A small geared stepper turns a drone's obstacle sensor, and we need the gear on its shaft. Heights are from the gear's lower end; the motor's top is 0.3 mm below it.

The shaft is 1.5 mm across with a flat that leaves 1.2 mm, over the full height. The acetal wheel it drives has 24 teeth of module 0.5 at 20 degrees, 9.5 mm away, between heights 1.3 and 3.7 mm. A fixed post, 1.4 mm across and 1.7 mm off the shaft's axis, comes down from above to height 4.0 mm.

The gear also has to limit the travel. Two of the wheel's teeth, 60 degrees apart, reach down to height 0. Give them something to hit, so that the sensor stops just past half a turn either way; the controller finds home by driving gently against it.

Peak torque at the wheel is 0.012 N m and speed 150 degrees a second. It runs dry and should be quiet. We'll fit 60,000 a year.

At 9.5 mm centres and module 0.5, the pair has 38 teeth, so the pinion gets 14. It is 8 mm over the tips. The motor must turn at 150 x 24 / 14 = 257 degrees a second, or 43 rpm.

Peak tooth force is 0.012 / 0.006 = 2 N. Over 2.4 mm of face that bends a tooth to about 6 MPa, little for nylon. PA6 also runs quietly and dry against an acetal wheel.

The teeth start at 1.0 mm and end at 3.7 mm, so they cover the wheel's face. Below them is a hub 5 mm across, which the wheel's long teeth pass freely. One gap is filled at that level by a block 2 mm wide that reaches the tip circle; a long tooth meets it and the sensor stops.

The D-shaped bore is 0.015 mm tight. The flat drives, and the post above keeps the gear from creeping off. It is injection moulded, parted under the teeth.

CAD program (FreeCAD, mm):

```python
"""Head pinion."""

import math
import FreeCAD as App
import Part
from FreeCAD import Vector

GAP = 0.3  # between mouldings that pass each other
MODULE = 0.5
PINION_TEETH = 14
GEAR_T = 2.4
STOPWORK_H = 1.3
PINION_GRIP = 0.015  # a push fit: the flat drives the pinion, and a post keeps it on
HEAD_SHAFT = 1.5
HEAD_FLAT = 1.2


def polar(r, degrees):
    return Vector(r * math.cos(math.radians(degrees)), r * math.sin(math.radians(degrees)), 0)


def block(x0, x1, y0, y1, z0, z1):
    return Part.makeBox(x1 - x0, y1 - y0, z1 - z0, Vector(x0, y0, z0))


def spur(teeth, backlash=0.14):
    """Involute outline at 20 degrees, with a tooth on +x."""
    pitch = MODULE * teeth / 2
    base, tip, root = pitch * math.cos(math.radians(20)), pitch + MODULE, pitch - 1.25 * MODULE

    def involute(r):
        return math.degrees(math.sqrt((r / base) ** 2 - 1) - math.acos(base / r))

    def half(r):
        return 90 / teeth - math.degrees(backlash / 4 / pitch) + involute(pitch) - involute(r)

    def spline(points):
        curve = Part.BSplineCurve()
        curve.interpolate(points)
        return curve

    radii, curves = [base + (tip - base) * f for f in (0, 0.2, 0.55, 1)], []
    step = 360 / teeth
    for k in range(teeth):
        a = k * step
        rise = [polar(r, a - half(r)) for r in radii]
        fall = [polar(r, a + half(r)) for r in reversed(radii)]
        root_start, root_end = polar(root, a - half(base)), polar(root, a + half(base))
        curves += [
            Part.LineSegment(root_start, rise[0]),
            spline(rise),
            Part.Arc(rise[-1], polar(tip, a), fall[0]),
            spline(fall),
            Part.LineSegment(fall[-1], root_end),
            Part.Arc(root_end, polar(root, a + step / 2), polar(root, a + step - half(base))),
        ]
    return Part.Face(Part.Wire([c.toShape() for c in curves]))


def motor_shaft(z0, z1, grow=0.0):
    shaft = Part.makeCylinder((HEAD_SHAFT + grow) / 2, z1 - z0, Vector(0, 0, z0))
    return shaft.common(block(-2, HEAD_FLAT - HEAD_SHAFT / 2 + grow / 2, -2, 2, z0, z1))


tip, teeth_z = MODULE * (PINION_TEETH / 2 + 1), STOPWORK_H - GAP

# hub, and the filled gap under the teeth
filled_gap = block(-1, 1, -tip, 0, 0, teeth_z).common(Part.makeCylinder(tip, teeth_z))
hub = Part.makeCylinder(tip - 1.5, teeth_z).fuse(filled_gap).removeSplitter()

teeth = spur(PINION_TEETH)
teeth.translate(Vector(0, 0, teeth_z))
pinion = hub.fuse(teeth.extrude(Vector(0, 0, GEAR_T + GAP))).removeSplitter()
pinion = pinion.cut(motor_shaft(0, STOPWORK_H + GEAR_T, -PINION_GRIP)).removeSplitter()

result = pinion
Part.show(result)
```
